Job: keep a transformer's 12 V winding back from both cheeks of its bobbin, so that no short path runs round the edge of the insulating barrier beneath it.

The barrier is 18 mm in diameter and 0.4 thick, and reaches from cheek to cheek, 21.2 mm. Under it, the live windings already stop 3.5 mm short of each cheek. The path over the surfaces from live copper to the 12 V winding must be at least 7 mm. That winding has four turns of litz, 2.8 mm across, side by side in one layer, and needs the width of a fifth turn for its slope. The cheeks are 25.3 mm across.

Two are needed per transformer and six per inverter, which makes 120,000 a year.

The width is boxed in from both sides. The path runs 3.5 mm under the barrier, 0.4 over its edge and then across this margin, so 7 mm needs at least 3.1. The litz needs 5 x 2.8 = 14.0 of the 21.2 mm, which leaves at most 3.6 at each cheek. I take 3.5 mm: the path becomes 7.4 mm, and the winding has 14.2 mm.

It is insulating tape of that width, wound on the barrier against the cheek before the litz goes on. Winding makes it fit the 18 mm diameter without a gap and needs no tool of its own.

I build it up to 24 mm across, 3 mm high. That is just over the litz's 2.8 mm, so the end turns lean on a full wall and cannot climb over it, and it stays inside the cheeks.

CAD program (FreeCAD, mm):

```python
"""Outer margin."""

import FreeCAD as App
import Part
from FreeCAD import Vector

FORMER_TUBE = 13.4
FLYBACK_LAYERS = (FORMER_TUBE, 16.4, 17.2, 18, 24)  # under and over the primary, then over bias winding, barrier and secondary
MARGIN_W = 3.5


def ring(outside, bore, height):
    base = Vector(0, 0, -height / 2)
    tube = Part.makeCylinder(outside / 2, height, base)
    return tube.cut(Part.makeCylinder(bore / 2, height, base))


k = 3
length = MARGIN_W

result = ring(FLYBACK_LAYERS[k + 1], FLYBACK_LAYERS[k], length)
Part.show(result)
```
